- Carries an inverted paint can on a rover and holds the solenoid that tilts its nozzle; 60 a year.
- Datum: can's axis, at the nozzle's height; mm.
- Can: 65 across, rim 66.5, resting 34 above the datum. Nozzle 13 across, free to tilt. The can goes in from above by hand, and mustn't jump out at 21 N. A clip on the mast, 187 to 207 above the datum, holds it upright.
- Mast: 30 × 30 bar with slots for M6 nuts, front face 41 behind the axis, ending 21 below the datum.
- Solenoid: on the datum's height, pushing rearward with up to 30 N. Flange 54 × 38, its seat 28 ahead of the axis, M3 screws 46 apart; body 38 across. Its rod has a 9 mm tip and runs through a wiper boot, 12 across, that is pressed into the cup.
- Solenoid cover: meets a plane 38 ahead of the axis. Two hooks, 8 wide, at ±19 and 44 up, go in low and rise 3.5; M3 screws from below, 20 down, at ±29, 23 ahead.
- Wet paint, dust, rain.

Can seat, snap fingers, solenoid seat and mast clamp must keep their places to one another, so they are one piece. Printing it in PA12 powder allows the inner shapes without a mould.

The rim drops into a 67 mm bore, 21 mm deep, and rests on a 4 mm wide ledge. Four fingers, 1.6 mm thick, are cut free in the bore's wall. Their barbs would close to 64.6 mm, so they rest on the 65 mm can and reach 0.75 mm over the rim on each side. The estimated hold is 40 N against the 21 N load, still to be tested.

Below the ledge a 36 mm chamber lets the nozzle tilt. The front is open for the solenoid, and two pockets take the cover's hooks. M3 threads are melted-in inserts.

Two cheeks embrace the mast. Two M6 screws clamp one of them through steel collars, so the nylon can't creep under the heads. The underside is cored to 4 mm side walls to save powder and weight.

CAD program (FreeCAD, mm):

```python
"""Can cup. The can rests by its rim on the ledge; its nozzle hangs behind the tip of the solenoid's rod.

The origin is on the can's axis at the cup's underside, 20 mm below the brief's datum; the front faces -y.
The nose is the solenoid's cover.
"""

import math
import FreeCAD as App
import Part
from FreeCAD import Vector

SIDES = (-1, 1)
BAR = 30
POST_Y = 310
FRAME_Y = POST_Y + BAR / 2
SHEET = 2
MAST_STAND_OFF = 8
MAST_Y = -FRAME_Y - SHEET - MAST_STAND_OFF - BAR / 2
PRINT_FIT = 0.4
CAN_Y = -406
CUP_BORE = 67
CUP_W = 76
CUP_H = 75
CUP_R = 8
CUP_LEDGE = 54
CHEEK_W = 72
CHEEK_H = 56
CUP_SCREW_Z = (32, 60)
CLAMP_GRIP = 4
COLLAR_D = 13
COLLAR_FLANGE = 15
CATCH_BORE, CATCH_Z, CATCH_H, CATCH_T, CATCH_GAP = 64.6, 5, 9, 1.6, 1.5  # four fingers snap over the can's 66.5 mm rim with 6 N each: 14 N in, 40 N out
CATCH_ROOT, CATCH_ARC, BARB_ARC = 22, 27, 8  # degrees round the bore
NOZZLE_Z = 20
NOZZLE_ROOM = 36
NOSE_H = 64
NOSE_SCREWS = [(s * 29, -23) for s in SIDES]
HOOK_X, HOOK_W, HOOK_T, HOOK_LIP, HOOK_RISE = 19, 8, 3, 2.5, 3.5  # the nose hooks into the cup
SOLENOID_Y = -28
SOLENOID_D = 38
SOLENOID_PITCH = 46
MAST_BACK = MAST_Y - CAN_Y  # from the can's axis to the mast's
INSERT = {3: 4, 4: 6}  # lengths of the heat-set inserts


def outline(points):
    """A face inside a closed polygon."""
    return Part.Face(Part.makePolygon(points + points[:1]))


def ring(section, start=0, arc=360):
    """A round piece about the z axis from its half section (radius, z)."""
    x, y = math.cos(math.radians(start)), math.sin(math.radians(start))
    face = outline([Vector(r * x, r * y, z) for r, z in section])
    return face.revolve(Vector(), Vector(0, 0, 1), arc)


def pad(w, d, h, r=0, at=(0, 0), z=0):
    """An upright block centred on a point, with its upright edges rounded."""
    box = Part.makeBox(w, d, h, Vector(at[0] - w / 2, at[1] - d / 2, z))
    if not r:
        return box
    return box.makeFillet(r, [e for e in box.Edges if abs(e.BoundBox.ZLength - h) < 0.001])


def mast_pocket():
    """The room for the mast between two cheeks, open to the rear."""
    return pad(BAR + 2 * PRINT_FIT, 2 * BAR, CUP_H, 0, (0, MAST_BACK + BAR / 2))


def hook_section(x, play=0, drop=0):
    """A hook behind the nose's roof; with play and drop, the pocket that it enters low and rises in."""
    low, lip, back = NOSE_H - HOOK_T - play - drop, HOOK_LIP + PRINT_FIT - play, HOOK_LIP + HOOK_T + play
    top = NOSE_H + HOOK_RISE + play
    points = [(-2, low), (back, low), (back, top), (lip, top), (lip, NOSE_H + play), (-2, NOSE_H + play)]
    return outline([Vector(x, y - CUP_W / 2, z) for y, z in points])


def catch_room():
    """The room round a finger that runs along the cup's bore, and the finger with its barb: 45 degrees to hold, 15 to lead in."""
    r, tip, low = CUP_BORE / 2, CATCH_BORE / 2, CUP_LEDGE + CATCH_Z
    foot, slit = low - (r - tip) - 1, math.degrees(CATCH_GAP / r)
    band = lambda r0, r1, z0, z1: [(r0, z0), (r1, z0), (r1, z1), (r0, z1)]
    room = ring(band(r - 1, r + CATCH_T + CATCH_GAP, CUP_LEDGE, foot + CATCH_H + CATCH_GAP), CATCH_ROOT, CATCH_ARC + slit)
    finger = ring(band(r, r + CATCH_T, foot, foot + CATCH_H), CATCH_ROOT, CATCH_ARC)
    barb = ring([(r, foot + 1), (r, low + 4.5), (tip, low)], CATCH_ROOT + CATCH_ARC - BARB_ARC, BARB_ARC)
    return room, finger.fuse(barb)


def quarters(shape):
    """A shape and its mirror images in x and y."""
    pair = [shape, shape.mirror(Vector(), Vector(1, 0, 0))]
    return pair + [each.mirror(Vector(), Vector(0, 1, 0)) for each in pair]


back = MAST_BACK - BAR / 2
solenoid = App.Placement(Vector(0, SOLENOID_Y, NOZZLE_Z), App.Rotation(Vector(1, 0, 0), 90))
bore = [(NOZZLE_ROOM / 2, 0), (NOZZLE_ROOM / 2, NOZZLE_Z + 14), (CUP_BORE / 2 - 4, CUP_LEDGE - 8), (CUP_BORE / 2 - 4, CUP_LEDGE), (CUP_BORE / 2, CUP_LEDGE), (CUP_BORE / 2, CUP_H - 1), (CUP_BORE / 2 + 1, CUP_H)]
rooms, fingers = (quarters(shape) for shape in catch_room())

cup = pad(CUP_W, back + CUP_W / 2, CUP_H, CUP_R, (0, (back - CUP_W / 2) / 2))
cup = cup.fuse(pad(CHEEK_W, BAR + 2 * CUP_R, CHEEK_H - 2, CUP_R, (0, MAST_BACK - CUP_R), CUP_H - CHEEK_H)).removeSplitter()
cup = cup.cut(ring(bore + [(0, CUP_H), (0, 0)]))
for room in rooms:
    cup = cup.cut(room)
for finger in fingers:
    cup = cup.fuse(finger)
cup = cup.removeSplitter()
cup = cup.cut(mast_pocket())

# cored from below
core = pad(CUP_W - 8, back + 14, NOZZLE_Z + 12, CUP_R - 4, (0, (back - 22) / 2))
core = core.cut(Part.makeCylinder(NOZZLE_ROOM / 2 + 3, NOZZLE_Z + 12))
core = core.cut(pad(3, CUP_W + back, NOZZLE_Z + 12))
cup = cup.cut(core)
cup = cup.cut(pad(14, BAR - 6, CUP_H - 6, 4, (-(CHEEK_W + BAR) / 4, MAST_BACK - 1)))

seat = pad(SOLENOID_PITCH + 10, SOLENOID_D + 2 + NOZZLE_Z, CUP_W, 3, (0, -NOZZLE_Z / 2))
cup = cup.cut(seat.transformed(solenoid.toMatrix()))  # open below, where the nose's tongue covers it
cup = cup.cut(Part.makeCylinder(6, -SOLENOID_Y, Vector(0, SOLENOID_Y, NOZZLE_Z), Vector(0, 1, 0)))
for s in SIDES:
    cup = cup.cut(Part.makeCylinder(2, INSERT[3] + 2, Vector(s * SOLENOID_PITCH / 2, SOLENOID_Y, NOZZLE_Z), Vector(0, 1, 0)))
for x, y in NOSE_SCREWS:
    cup = cup.cut(Part.makeCylinder(2, INSERT[3] + 3, Vector(x, y, 0)))
for s in SIDES:
    hook = hook_section(s * HOOK_X - HOOK_W / 2 - PRINT_FIT, PRINT_FIT, HOOK_RISE)
    cup = cup.cut(hook.extrude(Vector(HOOK_W + 2 * PRINT_FIT, 0, 0)))
for z in CUP_SCREW_Z:
    point = Vector(CHEEK_W / 2, MAST_BACK, z)
    cup = cup.cut(Part.makeCylinder(COLLAR_D / 2, CHEEK_W / 2, point, Vector(-1, 0, 0)))
    cup = cup.cut(Part.makeCylinder(COLLAR_FLANGE / 2 + 0.5, (CHEEK_W - BAR) / 2 - CLAMP_GRIP, point, Vector(-1, 0, 0)))

result = cup.removeSplitter()
Part.show(result)
```
